On each side of a walking toy, a leg turns on a plastic eccentric. Something must keep both of them on the crankshaft.

Datum: the crankshaft's axis at the eccentric's outer face.

- The shaft's end is 1.5 mm across with a flat 0.45 mm from the axis. It is C10C steel, blackened but not hardened, and stands out 1.1 mm.
- The eccentric is 6.0 mm across. Its centre is 1.3 mm from the axis, square to the direction in which the flat faces.
- The leg's hole is 6.15 mm. The leg's outer face is 0.15 mm below the datum, and must be covered all round the hole at every crank angle.
- If the toy is held sideways by one foot, its whole weight of 0.6 N hangs here.
- It is fitted with a straight punch, with no heat, and is never removed.
- 60,000 are needed a year.

The leg's hole is centred on the eccentric and not on the shaft. A round washer on the shaft would have to be about 10 mm across to cover it as well. I make a disc of 7.6 mm whose centre is 1.3 mm from its bore, so it stays concentric with the eccentric and overlaps the hole's edge by about 0.7 mm all round.

The D-shaped bore turns it with the shaft. The disc can still be put on back to front, half a turn wrong, so its rim is lined up with the eccentric before it is punched on. The bore is 0.05 mm under the shaft's diameter, so it grips when punched on.

Brass C260, ordered soft, yields before the shaft's unhardened steel does, and so grips it without harming it. The disc is 0.8 mm thick, which leaves 0.3 mm of the shaft's end showing. It stops against the eccentric's face and so cannot clamp the leg.

Bore and outline are cut in one stroke of a compound die, which keeps the 1.3 mm offset true. Tumbling then removes the burrs.

The model, in CadQuery:

```python
"""Retainer. Pressed on the crankshaft's D, it holds the eccentric on and covers the leg's eye all round. The shaft's bore is the origin."""

import cadquery as cq

THROW = 1.3
SHAFT_D = 1.5
SHAFT_FLAT = 0.45
GRIP = 0.05
ECCENTRIC_RIM_D = 7.6
RING_T = 0.8


def flatted(fit=0.0):
    """The D of the crankshaft's ends, or a bore that is larger by fit; the flat faces +y."""
    return (
        cq.Sketch()
        .circle((SHAFT_D + fit) / 2)
        .push([(0, SHAFT_FLAT + fit / 2 + SHAFT_D / 2)])
        .rect(2 * SHAFT_D, SHAFT_D, mode="s")
        .reset()
    )


bore = cq.Workplane("XY").placeSketch(flatted(-GRIP)).extrude(RING_T)

result = (
    cq.Workplane("XY")
    .moveTo(THROW, 0)
    .circle(ECCENTRIC_RIM_D / 2)
    .extrude(RING_T)
    .cut(bore)
)
```
